Cables climb the back of a leaning aluminium post, 100 mm wide and 80 mm deep, and need to be enclosed from 235 to 940 mm above its pivot. The thickest is 8 mm, and lock nuts stand 3 mm proud of the post's back. Two limit switches, at 305 and 863 mm, stand 6 mm proud of it, 28 to 43 mm left of the centreline, seen from behind. Above the run, at 985 mm, two cable chains start, one on each side, 72 mm from the centreline; each end bracket is 34 mm wide and 30 mm long, with two M4 threads 16 mm apart, and faces forward. The cables should be tied down where they leave for the chains. The post's sides have M4 threads at 920 mm, 20 mm each way from its middle, and two more each, at 261.6 mm, 24.3 mm in front of the middle, and at 281.7 mm, 16 mm behind it. A 24 mm lock nut on each side at 795 mm and a grease point on the right side, seen from behind, at 420 mm must stay reachable. A moving housing passes outside, 93 mm from the centreline. Make 50 a year.

One folded sheet can be both duct and chain bracket. It is 1.5 mm steel, laser-cut and bent twice into a channel that slips over the post and is screwed to its sides, so none of its screws stands in the cable space. The channel is 101 mm wide inside, as 100 mm, exactly the post's width, would leave nothing for paint or for the tolerances of post and fold. The screws draw its sides in.

The back lies 12 mm behind the post. Over the 3 mm lock nuts 9 mm remain, enough for the 8 mm cable. Over the limit switches only 6 mm remain, so that cable runs beside them.

At the top the back wall runs on as a flat tongue, 80 mm wide, then spreads into two ears that reach 90 mm from the centreline. That holds the whole chain bracket and leaves 3 mm to the moving housing. Five 4.5 mm holes across the tongue take cable ties, just where the cables turn toward the chains.

Holes of 34 mm in both sides clear a wrench on the lock nuts at 795 mm, and one of 17 mm leads to the grease point. All holes are cut in the flat, so only folding and painting follow. Rubber edge strips on the back wall's two cut ends then keep the cables off the steel.

CAD program (CadQuery, mm):

```python
"""Post cover. Closes a cable duct behind the post, and carries the chains' fixed ends on two ears; y is up the post."""

import math
import cadquery as cq

SIDES = (-1, 1)
CLEAR = {3: 3.4, 4: 4.5, 5: 5.5, 6: 6.6, 8: 9, 10: 11}


def sin(angle):
    return math.sin(math.radians(angle))


def cos(angle):
    return math.cos(math.radians(angle))


TILT = 9
BAND_SPAN = (-89, 18)
BAND_LEAN = sum(BAND_SPAN) / 2 + TILT
BAND_SCREW_X, BAND_SCREW_Z = (95, 140), 245
OUTER_SIZE = (80, 100)
PAD_LEVELS = (795, 995)
PAD_ACCESS_D = 34
DUCT_THICK, DUCT_U, DUCT_W, DUCT_SCREWS = 1.5, (-38, 52), (235, 940), [(-20, 920), (20, 920)]
DUCT_ROOM = 1  # the channel is so much wider inside than the post, for paint and tolerances; the screws draw its sides in
DUCT_HALF = (OUTER_SIZE[1] + DUCT_ROOM) / 2 + DUCT_THICK
TIE_HOLES, TIE_D = [(16 * k, 990) for k in range(-2, 3)], 4.5  # the cables are tied at the duct's mouth
CHAIN_V = 72
CHAIN_END = (34, 30, 26)
CHAIN_HOLES = 8
CHAIN_END_W = (825, 985)
EAR_HALF, EAR_NECK, EAR_TOP = CHAIN_V + CHAIN_END[0] / 2 + 1, 40, CHAIN_END_W[1] + CHAIN_END[1] / 2
GREASE_W, GREASE_D = 420, 16  # the post's own grease hole; the cover's is 1 mm wider


def both(half):
    return (-half, half)


def block(back, half, r):
    """A block as long as the duct, from its open side to x = back, with its two back edges rounded."""
    return (
        cq.Workplane("XY", origin=(DUCT_U[0], DUCT_W[0], 0))
        .box(back - DUCT_U[0], DUCT_W[1] - DUCT_W[0], 2 * half, centered=(False, False, True))
        .edges("|Y and >X")
        .fillet(r)
    )


def chain_screws(end):
    return [(side * CHAIN_V + v, CHAIN_END_W[end]) for side in SIDES for v in both(CHAIN_HOLES)]


BAND_SCREWS = [(x * cos(BAND_LEAN) + BAND_SCREW_Z * sin(BAND_LEAN), BAND_SCREW_Z * cos(BAND_LEAN) - x * sin(BAND_LEAN)) for x in BAND_SCREW_X]

low = EAR_TOP - CHAIN_END[1]
ear = [(DUCT_W[1], EAR_NECK), (low, EAR_NECK), (low, EAR_HALF), (EAR_TOP, EAR_HALF)]

across = cq.Workplane("XY", origin=(0, 0, -DUCT_HALF))
web = cq.Workplane("YZ", origin=(DUCT_U[1], 0, 0))

channel = block(DUCT_U[1] + DUCT_THICK, DUCT_HALF, 2 * DUCT_THICK).cut(
    block(DUCT_U[1], DUCT_HALF - DUCT_THICK, DUCT_THICK)
)
ears = web.polyline(ear + [(w, -v) for w, v in ear[::-1]]).close().extrude(DUCT_THICK)

cover = (
    channel.union(ears)
    .cut(across.pushPoints(BAND_SCREWS + DUCT_SCREWS).circle(CLEAR[4] / 2).extrude(2 * DUCT_HALF))
    .cut(across.center(0, PAD_LEVELS[0]).circle(PAD_ACCESS_D / 2).extrude(2 * DUCT_HALF))
    .cut(across.center(0, GREASE_W).circle((GREASE_D + 1) / 2).extrude(DUCT_THICK))
    .cut(web.pushPoints([(w, v) for v, w in TIE_HOLES]).circle(TIE_D / 2).extrude(DUCT_THICK))
    .cut(web.pushPoints([(w, v) for v, w in chain_screws(1)]).circle(CLEAR[4] / 2).extrude(DUCT_THICK))
)

result = cover
```
